- Function: hold a tote's two cloth handles in flight, and drop them unaided once the tote stands on the ground.
- Datum: the axis of a 4 mm pivot pin, in a clevis slot 9.4 mm wide.
- Above: a round steel weight, 32 mm across, its underside 24 mm over the pin. It may serve as a stop.
- Handles: each gathers to a band about 7 mm high and 1 mm thick.
- Opening spring: 0.5 mm wire, coils 7.5 mm across and 4 mm long round the pin, with an 8 mm moving leg. It gives 12 N mm shut and 4 N mm fully open. Its fixed leg lies beside the hook in the slot.
- Home position: inside a round well, 46 mm across, that reaches down to 15 mm above the pin. The hook must not open there.
- Loads: 46 N in use, 120 N proof; under 0.5 N once set down.
- 100 a year, outdoors.

The load should hold the hook shut. I therefore hang it 12 mm below the pin and 1.5 mm to the back: 46 N gives 69 N mm toward shut, against the spring's 12. With the handles slack the spring wins, and turns the hook 148° until its back meets the weight.

It is an open ring with a 12 mm eye and a long horn. Shut, the horn's tip overlaps the weight's rim by 2.5 mm, so the handles cannot slip out. At home the horn's corners stand about 1 mm inside the well's wall, which blocks it from opening.

I sinter it in PA12, lying flat, so that the load runs along the layers. The ring is 7 mm thick and 8 mm wide. The middle of its side stands 11 mm behind the pin and 12 mm below it. At 120 N the weight also pushes on the horn with about 7 N, so the side bends under 120 × 11 + 7 × 12 = 1,400 N mm. The ring's tight curve raises the bending stress at the eye by a third: 1.33 × 1,400 N mm / 65 mm³ + 2 = 31 MPa. Sintered PA12 breaks at about 48 MPa, so the hook bears the proof load 1.5 times over; 46 N gives 12 MPa.

An 8.4 mm pocket hides the coils, and a slot takes the moving leg. The eye's edges are rounded to 1.2 mm to spare the cloth.

The model, in FreeCAD:

```python
"""Hook. A ring that is open toward its horn; x runs along its pin."""

import math
import FreeCAD as App
import Part
from FreeCAD import Vector


def sin(degrees):
    return math.sin(math.radians(degrees))


def cos(degrees):
    return math.cos(math.radians(degrees))


WEIGHT_D = 32
HOOK_W, HOOK_EYE, HOOK_RING, HOOK_BOSS, HOOK_BORE, HOOK_EDGE = 8, 6, 13, 5.5, 4.3, 1.2
HOOK_SEAT, PRONG_RISE, SHANK_LEAN = Vector(0, 1.5, -12), 60, 45
HORN = [(-13, 0), (-WEIGHT_D / 2, 23), (-WEIGHT_D / 2, 26.5), (-18, 26.5), (-21.5, 19), (-21.5, 3)]
TRIP_WIRE = 0.5
TRIP_R = 3.5
TRIP_L = 4
TRIP_LEG = 8
X = Vector(1, 0, 0)


def peg(start, way, d, length):
    """A round boss, or a hole, from start."""
    return Part.makeCylinder(d / 2, length, start, way)


def round_about(centre, radius, angle):
    return centre + Vector(0, cos(angle), sin(angle)) * radius


def arc(centre, radius, start, size):
    """An arc in the YZ plane, from the start angle on."""
    return Part.Arc(*[round_about(centre, radius, start + size * t) for t in (0, 0.5, 1)]).toShape()


TRIP_WAY = Vector(0, sin(SHANK_LEAN), -cos(SHANK_LEAN))  # both legs of the hook's spring lie along the shank
TRIP_ROOT = Vector(0, cos(SHANK_LEAN), sin(SHANK_LEAN)) * TRIP_R

mouth = 270 - PRONG_RISE
horn = Part.makePolygon(
    [round_about(HOOK_SEAT, HOOK_EYE, mouth)]
    + [Vector(0, y, z) for y, z in HORN]
    + [round_about(HOOK_SEAT, HOOK_RING, mouth)]
)
back = arc(HOOK_SEAT, HOOK_RING, mouth, 360 + SHANK_LEAN - mouth)
boss = arc(Vector(0, 0, 0), HOOK_BOSS, SHANK_LEAN, 210)
eye = arc(HOOK_SEAT, HOOK_EYE, mouth, 225)
shank = Part.LineSegment(
    round_about(HOOK_SEAT, HOOK_RING, SHANK_LEAN),
    round_about(Vector(0, 0, 0), HOOK_BOSS, SHANK_LEAN),
).toShape()
throat = Part.LineSegment(
    round_about(Vector(0, 0, 0), HOOK_BOSS, SHANK_LEAN + 210),
    round_about(HOOK_SEAT, HOOK_EYE, mouth + 225),
).toShape()

profile = Part.Face(Part.Wire(horn.Edges + [back, shank, boss, throat, eye]))
profile.translate(X * (-HOOK_W / 2))
piece = profile.extrude(X * HOOK_W)

seat = [e for e in piece.Edges if isinstance(e.Curve, Part.Circle) and abs(e.Curve.Radius - HOOK_EYE) < 0.01]
piece = piece.makeFillet(HOOK_EDGE, seat)

piece = piece.cut(peg(X * -HOOK_W, X, HOOK_BORE, 2 * HOOK_W))
piece = piece.cut(peg(X * (HOOK_W / 2 - TRIP_L), X, 2 * (TRIP_R + TRIP_WIRE + 0.2), TRIP_L))

# the spring's leg presses on this slot's outer wall
slot = Part.makeBox(TRIP_LEG + 0.5, 1.2, TRIP_L, Vector(0, -1.2, -TRIP_L))
slot_place = App.Placement(
    TRIP_ROOT * ((TRIP_R + TRIP_WIRE / 2) / TRIP_R) + X * (HOOK_W / 2),
    App.Rotation(TRIP_WAY, TRIP_ROOT, X, "ZXY"),
)
piece = piece.cut(slot.transformed(slot_place.toMatrix()))

result = piece.removeSplitter()
Part.show(result)
```
